A two-armed vacuum robot stacks its wafers, and the lower wafer must slide past the upper hand; this part carries the upper blade round it. The origin is the wrist axis at the part's underside, and x is the stroke. The wrist's head, 24 mm in diameter, enters 4 mm from below, with a central M6 screw from above and two 3 mm dowels at y ±8.5. The upper blade's holder, 64 mm wide and 7.5 thick, hangs with its top at z 34.5, from x 54 on, centred on y 52; its four M4 screws come from below at x 59 and 96, y 27 and 77. The lower wafer, 300 mm wide and also centred on y 52, passes along x at z 22.5 to 23.3, its own holder filling z 16.5 to 24.5. The bracket under that holder slides past too, from y 20 on and up to z 17. Payload is 5.44 kg at x 343, y 52. One per robot, 150 a year.

The lower wafer's edge runs at y -98, so the link between wrist and blade must go round that edge. The part becomes a C, 41.5 mm high: a lower arm of 14 mm on the wrist, a post beyond the wafer, and an upper arm of 14 mm back over it. The passage is 13.5 mm high and ends at y -101. Its end is round, which leaves 2.5 mm beside the wafer.

It is milled from one piece of 6061 plate, left bare for vacuum. The passage is cut last, from the side, while the block is still stiff for the other cuts.

The lower arm stops at y 14, just past the wrist and 6 mm short of the lower hand's bracket. From x 50 the upper arm is stepped to 7 mm for the holder. It is weakest at x 59, where two M4 holes leave 64 x 7 mm: the payload gives 53 N x 0.284 m = 15 N m, about 29 MPa.

A 12.5 mm hole over the wrist lets the M6 screw and its key through.

CAD program (FreeCAD, mm):

```python
"""Bridge."""

import math
import FreeCAD as App
import Part
from FreeCAD import Vector

SHOULDER_Y = 52
CLEARANCE = {3: 3.4, 4: 4.5, 5: 5.5, 6: 6.6}
COUNTERBORE = {3: 6, 4: 7.5, 5: 9.5, 6: 10.5}
CAN_H = 519.7
BOSS_H = 24
FLANGE_Z = BOSS_H + CAN_H
FOREARM_Z = FLANGE_Z + 187.5
WRIST_R = 28.5
WRIST_HEAD_D = 24
WRIST_TOP = 37
HEAD_PINS = [(-8.5, 0), (8.5, 0)]
HAND_Z, BRIDGE_H, BRIDGE_ARM, SLOT_END = FLANGE_Z + 220.5, 41.5, 14, -101
BRIDGE_FRONT, BRIDGE_END, TONGUE_X, TONGUE_HALF = 25.5, 14, 101, 32
WRIST_PILOT = FOREARM_Z + WRIST_TOP - HAND_Z
BRACKET_H, BLADE_SPACING = 17, 10
HOLDER_X = (54, 113, 140, 152, 186)
HOLDER_T = 7.5


def grid(xs, ys):
    return [(x, y) for x in xs for y in ys]


def moved(points, by):
    return [(x + by[0], y + by[1]) for x, y in points]


HOLDER_SCREWS = grid((59, 96), (-25, 25))
BRIDGE_HOLES = [*grid((-1.5,), (-76, -50, -24)), *grid((-15.5, 12.5), (-63, -37))]  # through both arms
BRIDGE_TOP_HOLES = [(0, 0), (12, 32), *grid((33,), (13, 31, 49))]


def rounded(*corners):
    """Face in XY from corners (x, y, fillet radius)."""
    spots = [Vector(x, y, 0) for x, y, r in corners]
    arcs = []
    for k, spot in enumerate(spots):
        r = corners[k][2]
        a = (spots[k - 1] - spot).normalize()
        b = (spots[(k + 1) % len(spots)] - spot).normalize()
        half = a.getAngle(b) / 2
        reach = r / math.tan(half)
        middle = spot + (a + b).normalize() * (r / math.sin(half) - r)
        arcs.append((spot + a * reach, middle, spot + b * reach))
    edges = []
    for k, arc in enumerate(arcs):
        edges.append(Part.LineSegment(arcs[k - 1][2], arc[0]).toShape())
        edges.append(Part.Arc(*arc).toShape())
    return Part.Face(Part.Wire(edges))


def drilled(points, z, d, depth):
    """Holes that point down from height z."""
    return [Part.makeCylinder(d / 2, depth, Vector(x, y, z - depth)) for x, y in points]


def reamed(points, z, d, depth, lead=0.3):
    """Holes with a lead-in that point up from height z."""
    tools = []
    for x, y in points:
        tools.append(Part.makeCone(d / 2 + lead, d / 2, lead, Vector(x, y, z)))
        tools.append(Part.makeCylinder(d / 2, depth - lead, Vector(x, y, z + lead)))
    return tools


def tapped_through(points, z, m, depth):
    return drilled(points, z + 0.2, m, depth + 0.2)


def counterbored(points, z, m, sunk, depth):
    return drilled(points, z, COUNTERBORE[m], sunk) + drilled(points, z - sunk, CLEARANCE[m], depth - sunk)


WRIST_WEB = WRIST_PILOT + 3.5
UPPER_HOLDER_Z = BRACKET_H + BLADE_SPACING


def wrist_socket(shape, top):
    """Pilot, screw and dowels for the head of a wrist shaft."""
    shape = shape.cut(reamed([(0, 0)], 0, WRIST_HEAD_D, WRIST_PILOT, 0.3))
    shape = shape.cut(counterbored([(0, 0)], top, 6, top - WRIST_WEB, top))
    return shape.cut(reamed([(y, x) for x, y in HEAD_PINS], WRIST_PILOT, 3, 4.5))


near, far, under = SHOULDER_Y - TONGUE_HALF, SHOULDER_Y + TONGUE_HALF, BRIDGE_H - BRIDGE_ARM
plan = rounded(
    (BRIDGE_FRONT, -115, 2.5),
    (BRIDGE_FRONT, -14, 12),
    (70, near, 12),
    (TONGUE_X, near, 2.5),
    (TONGUE_X, far, 2.5),
    (57, far, 12),
    (-WRIST_R, 10, 12),
    (-WRIST_R, -68, 12),
    (0, -115, 2.5),
)
bridge = plan.extrude(Vector(0, 0, BRIDGE_H))

# the lower arm ends just past the wrist
corners = [(-40, BRIDGE_END), (BRIDGE_FRONT, BRIDGE_END), (BRIDGE_FRONT, -30), (110, -30), (110, 90), (-40, 90), (-40, BRIDGE_END)]
outline = Part.makePolygon([Vector(x, y, 0) for x, y in corners])
bridge = bridge.cut(Part.Face(outline).extrude(Vector(0, 0, under)))

# step for the holder
bridge = bridge.cut(Part.makeBox(60, 200, UPPER_HOLDER_Z + HOLDER_T, Vector(HOLDER_X[0] - 4, -100, 0)))

# passage for the lower wafer
r = (under - BRIDGE_ARM) / 2
y1, y2, mid = SLOT_END + r, SLOT_END + 150 - r, BRIDGE_H / 2
slot = Part.Wire([
    Part.LineSegment(Vector(-30, y1, mid - r), Vector(-30, y2, mid - r)).toShape(),
    Part.Arc(Vector(-30, y2, mid - r), Vector(-30, y2 + r, mid), Vector(-30, y2, mid + r)).toShape(),
    Part.LineSegment(Vector(-30, y2, mid + r), Vector(-30, y1, mid + r)).toShape(),
    Part.Arc(Vector(-30, y1, mid + r), Vector(-30, y1 - r, mid), Vector(-30, y1, mid - r)).toShape(),
])
bridge = bridge.cut(Part.Face(slot).extrude(Vector(60, 0, 0)))

bridge = bridge.cut(drilled(BRIDGE_HOLES, BRIDGE_H, 12.5, BRIDGE_H))
bridge = bridge.cut(drilled(BRIDGE_TOP_HOLES, BRIDGE_H, 12.5, BRIDGE_ARM))
bridge = bridge.cut(drilled(grid((-12, 12), (-12, 12)), BRIDGE_H, 9, BRIDGE_ARM))
bridge = bridge.cut(tapped_through(moved(HOLDER_SCREWS, (0, SHOULDER_Y)), BRIDGE_H, 4, BRIDGE_ARM))
bridge = wrist_socket(bridge, BRIDGE_ARM)

result = bridge.removeSplitter()
Part.show(result)
```
